We need the part that carries the battery under a racing quadcopter. Datum: the middle of the craft, x right, y forward.

- Above it, four M3 threaded spacers hang 5 mm down from the frame at (±22.5, 26) and (±22.5, −17).
- The battery, 76 × 35 × 30 mm and 172 g, hangs below, centred on the datum with its length along y. A foam pad, 30 × 50 × 2 mm and centred at y = 5, goes between.
- A strap 16 mm wide and 1.2 mm thick passes over your part at y = 0 and down both flanks of the battery.
- The arms' roots start at y = 34 and y = −24. An arm must drop straight down past your part when it is changed.

At full thrust the battery pulls down with about 9 N. Outdoor use, dust and knocks. 3,000 a year, at low cost.

The load is small, so this can be a flat plate. I rout it from 2 mm phenolic laminate: light, cheap, and with no tool to pay for.

It measures 54 × 55 mm, from y = −22.5 to 32.5, which leaves 1.5 mm to each arm root for the arm to drop past. The corners have a 4 mm radius.

Two slots, 21 × 3 mm, take the strap. They are centred at x = ±18.1, so that the strap runs straight down the battery's flanks, with 0.9 mm to spare on each face.

Four 3.2 mm holes meet the spacers. At x = ±22.5 the screw heads lie beside the 35 mm battery, not over it.

Taken as a beam between the front and rear screws, the plate sees 9 N × 26 × 17 / 43 = 93 N mm. Across the slots 48 mm of width is left: 48 × 2² / 6 = 32 mm³, so about 3 MPa. That leaves plenty for hard landings.

The model, in OpenSCAD:

```openscad
// Bottom plate.

$fn = 96;

BOTTOM_T = 2;
M3_HOLE = 3.2;
BOTTOM_PLATE = [[27, 32.5], [27, -22.5]];  // it lies between the arms' roots, so that each arm drops out past it
CORNER_R = 4;
HANGER_AT = [[22.5, 26], [22.5, -17]];
PACK_SIZE = [35, 76, 30];
STRAP_W = 16;
STRAP_T = 1.2;
SIDES = [1, -1];

module both_sides(points) {
    for (p = points, side = SIDES)
        translate([side * p[0], p[1]])
            children();
}

module rounded_outline(corners, radius) {
    offset(r = radius)
        offset(delta = -radius)
            polygon(corners);
}

module symmetric(half, radius) {
    mirrored = [for (i = [len(half) - 1 : -1 : 0]) [-half[i][0], half[i][1]]];
    rounded_outline(concat(half, mirrored), radius);
}

// A slot along y, its length measured over the round ends.
module slot(length, width) {
    hull()
        for (side = SIDES)
            translate([0, side * (length - width) / 2])
                circle(d = width);
}

linear_extrude(height = BOTTOM_T)
    difference() {
        symmetric(BOTTOM_PLATE, CORNER_R);
        both_sides([[(PACK_SIZE[0] + STRAP_T) / 2, 0]])
            slot(STRAP_W + 5, 3);
        both_sides(HANGER_AT)
            circle(d = M3_HOLE);
    }
```
